Four compressed-air hoses enter a robot's base at the back of its pedestal. Design the panel that holds their bulkhead fittings.

- Datum: the base's underside (z) and its middle plane (y).
- The pedestal has a flat face from z = 12.5 to 55.5, with a window 63 mm wide from z = 15 to 52. M3 threads lie at y = ±35, z = 44.
- A drawer closes the window up to z = 33.2 and must slide out with this panel and its hoses in place.
- Fittings: two with M12 threads and 16 mm round nuts, two with M10 threads and 13 mm nuts. They go in from inside; the nuts are turned by hand from outside.
- Air at 0.59 MPa pushes on each 6 mm hose with 17 N.
- Yearly number: 800. Indoors, dry, in view.

Height is short: the drawer ends at z = 33.2 and the milled face at 55.5. The panel is 21 mm high and centred on its screws at z = 44, so it runs from 33.5 to 54.5 and leaves the drawer 0.3 mm.

All four fittings must then stand in one row. Their nuts set the pitch: the centres at y = -23.5, -10, 5 and 21.5 leave 0.5 mm between neighbouring nuts, and the row just fits between the two screw heads. The holes are 0.2 mm over the threads, 10.2 and 12.2 mm, with at least 3.3 mm of sheet between them.

Loads of 17 N ask little, so 1.52 mm DC01 does. The panel is 78 mm wide, laser cut flat and powder coated.

The model, in build123d:

```python
"""Air panel. Carries the air fittings; it lies flat, its outer face up: x runs up the base from z = 44, and y is the base's"""

from build123d import *

CLEAR = {3: 3.4, 4: 4.5, 5: 5.5, 6: 6.6}
AIR_PANEL = (78, 21)
AIR_PANEL_Z = 44
AIR_PANEL_T = 1.52
DRAWER_SCREW_Z = 26
AIR_ROW_Z = 43
AIR_SCREWS = [(i * 35, z) for z in (AIR_PANEL_Z, DRAWER_SCREW_Z) for i in (-1, 1)]
BASE_AIR = {4: (-23.5, -10), 6: (5, 21.5)}  # hose size: y of its two fittings
AIR_THREAD = {6: 12, 4: 10}
AIR_HOLES = [((0, y), CLEAR[3]) for y, _ in AIR_SCREWS[:2]] + [((AIR_ROW_Z - AIR_PANEL_Z, y), AIR_THREAD[size] + 0.2) for size in BASE_AIR for y in BASE_AIR[size]]

with BuildPart() as panel:
    with BuildSketch():
        RectangleRounded(AIR_PANEL[1], AIR_PANEL[0], 2)
        for place, d in AIR_HOLES:
            with Locations(place):
                Circle(d / 2, mode=Mode.SUBTRACT)
    extrude(amount=AIR_PANEL_T)

result = panel.part
```
